In an aircraft's detachable wing panel, a thick joiner tube ends 250 mm out from the joint, while a thinner spar behind it runs on to the tip. This part ties the two together at the joiner's end.

On the wing's section, y aft and z up from the flat underside, in mm:
- joiner, 24.9 across, at y = 115, z = 18; it ends flush with this part's outboard face, and its last 1.8 taper by 0.6 a side
- tip spar, 16 across, at y = 165, z = 11
- a servo lead with its plug passes at y = 143, z = 16 and needs a lined hole of 12
- inner faces of the skins at z = 0.8 and, over the joiner, about 33.0

At 4 g the tip spar pushes up on it with 410 N. Both tubes are 7075 aluminium and must not be drilled here, where the tip spar bends hardest. Allow for 60 a year.

410 N at 50 mm from the joiner makes 20.5 N m, and with no holes allowed it must pass through glue. So the bond's length sets the thickness. Of the 12 mm on the joiner its tapered end leaves 10.2, so the shear is 20,500 / (2π × 12.45² × 10.2) = 2.1 MPa, which a structural adhesive carries with margin.

The outline is a hull round two circles, with radii of 14.5 and 10 mm. The skins leave no more height than that. About 2 mm of metal stays round each tube. Above and below the joiner those strips take the moment as a couple: 20,500 / 27 = 760 N on 24 mm², some 32 MPa.

That is light work for 7075, but the plate then matches the tubes in stiffness and expansion. It is laser-cut, and both tube holes are bored 0.15 mm over size for an even bond line. The lead's hole lies between them, with at least 8 mm of metal toward either tube.

The model, in FreeCAD:

```python
"""Spar link. Hands the tip spar's load to the joiner's end."""

import math

import FreeCAD as App
import Part
from FreeCAD import Vector

GAP = 0.15  # room for glue, on a tube hole's diameter
SPAR_Y = 115
SPAR_Z = 18
JOINER_D = 24.9
TIP_SPAR_D = 16
TIP_SPAR_Y = 165
TIP_SPAR_Z = 11
FITTING_T, LINK_RS = 12, (14.5, 10)  # the plate's thickness; the radii of its ends, at the joiner and at the tip spar
PANEL_LOOM_Y = 143
LOOM_Z = 16
LEAD_HOLE = 12
X = Vector(1, 0, 0)


def peg(d, start, way, length):
    """The cylinder that runs from a point along a direction."""
    return Part.makeCylinder(d / 2, length, start, way)


def rim(y, z, radius, angle):
    """The point at an angle on an end's circle, on the plate's low x side."""
    return Vector(-FITTING_T / 2, y + radius * math.cos(angle), z + radius * math.sin(angle))


JOINER_HOLE = (SPAR_Y, SPAR_Z, JOINER_D + GAP)
TIP_SPAR_HOLE = (TIP_SPAR_Y, TIP_SPAR_Z, TIP_SPAR_D + GAP)
LINK_LEAD_HOLE = (PANEL_LOOM_Y, LOOM_Z, LEAD_HOLE)

# two end arcs, joined by the lines that touch both circles
dy, dz = TIP_SPAR_Y - SPAR_Y, TIP_SPAR_Z - SPAR_Z
axis = math.atan2(dz, dy)
touch = math.acos((LINK_RS[0] - LINK_RS[1]) / math.hypot(dy, dz))
joiner_top, joiner_end, joiner_bottom = [
    rim(SPAR_Y, SPAR_Z, LINK_RS[0], a) for a in (axis + touch, axis + math.pi, axis - touch)
]
tip_bottom, tip_end, tip_top = [
    rim(TIP_SPAR_Y, TIP_SPAR_Z, LINK_RS[1], a) for a in (axis - touch, axis, axis + touch)
]
outline = Part.Wire([
    Part.Arc(joiner_top, joiner_end, joiner_bottom).toShape(),
    Part.LineSegment(joiner_bottom, tip_bottom).toShape(),
    Part.Arc(tip_bottom, tip_end, tip_top).toShape(),
    Part.LineSegment(tip_top, joiner_top).toShape(),
])

link = Part.Face(outline).extrude(X * FITTING_T)
for y, z, d in (JOINER_HOLE, TIP_SPAR_HOLE, LINK_LEAD_HOLE):
    link = link.cut(peg(d, Vector(-FITTING_T, y, z), X, 2 * FITTING_T))

result = link
Part.show(result)
```
